- Carries the steering torque from a rotating holder into the barrel of a knife tool. Two sit opposite each other; 1,600 a year.
- Datum: the holder's top face, on the barrel's axis.
- Barrel: a groove 8 mm wide with its floor at 18 mm radius, open at the top and 65 mm deep below datum.
- Above datum a 10 mm high collar surrounds the barrel. Its notch is 8 mm wide and reaches 21.5 mm radius. An M3 × 6 screw comes in through it, 5 mm above datum, and ends at 18.5 mm radius.
- Holder: a 40 mm bore for the barrel, and in it a keyway 8 mm wide, open at the top, with its floor at 25.5 mm radius. It drives between 10 and 15.5 mm below datum.
- Torque is 1 N m, reversing. One lug may have to take it all, about 44 N.

The lug is an L milled from 303 stainless, which stands up to reversing contact better than the aluminium barrel would.

Its stem lies in the barrel's groove and runs up through the collar's notch: 25 mm long, 7.94 mm wide, and 3.45 mm thick, from 18.05 to 21.5 mm radius. The 0.06 mm of side play keeps steering slack small. The groove's flanks take the torque, so the screw only holds the lug in place. It finds 3 mm of thread in the stem.

At the lower end a foot reaches out to 25 mm radius, 0.5 mm short of the keyway's floor. It is 4.5 mm high and lies 10.5 to 15 mm below the holder's face, inside the driving zone. With 44 N on a face of 4.5 × 5 mm the pressure is 2 MPa.

The part in CadQuery (millimetres):

```python
"""Lug, lying on its back.

x points up the barrel from the lug's lower end, 15 mm below the holder's top face.
z points outward from the lug's back, at 18.05 mm radius.
Names that end in _Z are heights above the knife tool's sole; the holder's top face is at 158.
"""

import cadquery as cq

M3 = 3
COLLAR_Z = 158
COLLAR_H = 10
COLLAR_SCREW_Z = COLLAR_Z + COLLAR_H / 2
GROOVE_R = 18
LUG_W, LUG_STEM_R, LUG_FOOT_R, LUG_Z, LUG_FOOT_H = 7.94, 21.5, 25, 143, 4.5
LUG_L, LUG_BACK_R = COLLAR_Z + COLLAR_H - LUG_Z, GROOVE_R + 0.05

stem = cq.Workplane("XY").box(
    LUG_L, LUG_W, LUG_STEM_R - LUG_BACK_R, centered=(False, True, False)
)
foot = cq.Workplane("XY").box(
    LUG_FOOT_H, LUG_W, LUG_FOOT_R - LUG_BACK_R, centered=(False, True, False)
)

result = (
    stem.union(foot)
    .moveTo(COLLAR_SCREW_Z - LUG_Z, 0)
    .circle(M3 / 2)
    .cutThruAll()
)
```
